A drone's avionics, about 0.2 kg in all, are mounted on this piece on the bench and go into the hull with it. It rests on four M3 posts at (±30, ±87) mm from its centre, 23 mm clear of the metal plate below. On top go a flight controller on four M3 rubber dampers at (±27, 28) and (±27, -48), a logger with M3 screws at (±16, 68) and a radio with screws at (±16, -79). Three voltage regulators, each 44 × 24 × 12 mm, have M3 screws at x ±16 and y -26, 4 and 34, and may go on either face. Frame pillars leave 92 mm of width between them, and cables have to pass along both sides. Metal cases must not touch each other's potential. We build 60 a year.

Length is short on top, where controller, logger and radio already fill the row. So the three regulators hang underneath: 12 mm of the 23 mm is theirs, and 11 mm stays free above the metal plate.

Cases screwed to both faces of a metal deck would all be joined electrically. Phenolic laminate insulates by itself and needs no sleeves or film. At 2 mm it is stiff enough for 0.2 kg on four posts, and the controller has its own dampers.

The outline is 84 × 190 mm with 10 mm corners. That leaves 4 mm to the pillars on each side and 8 mm of deck beyond the post centres at the ends.

Every hole is the same 3.4 mm clearance for M3. The threads are in the units, dampers and posts, so the laminate is never tapped. The whole part is one laser-cut outline with 18 round holes, and only the char on the cut edges has to be cleaned off.

The model, in CadQuery:

```python
"""Deck."""

import cadquery as cq

PLATE = 2  # thickness of the deck
CLEAR_M3 = 3.4
DECK = (84, 190)
DECK_HOLE_AT = (30, 87)
PILOT_Y = -10
BOBBIN_AT = (27, 38)
LOGGER_Y = 68
RADIO_Y = -79
REGULATOR_YS = (-26, 4, 34)
UNIT_SCREW_X = 16


def four(x, y, y0=0):
    return [(x, y0 + y), (-x, y0 + y), (-x, y0 - y), (x, y0 - y)]


TOP_UNIT_SCREWS = [(s * UNIT_SCREW_X, y) for y in (LOGGER_Y, RADIO_Y) for s in (1, -1)]
REGULATOR_SCREWS = [(s * UNIT_SCREW_X, y) for y in REGULATOR_YS for s in (1, -1)]
BOBBINS = four(*BOBBIN_AT, PILOT_Y)

result = (
    cq.Workplane("XY")
    .box(*DECK, PLATE, centered=(True, True, False))
    .edges("|Z")
    .fillet(10)
    .faces(">Z")
    .workplane(origin=(0, 0, PLATE))
    .pushPoints(four(*DECK_HOLE_AT) + BOBBINS + TOP_UNIT_SCREWS + REGULATOR_SCREWS)
    .hole(CLEAR_M3)
)
```
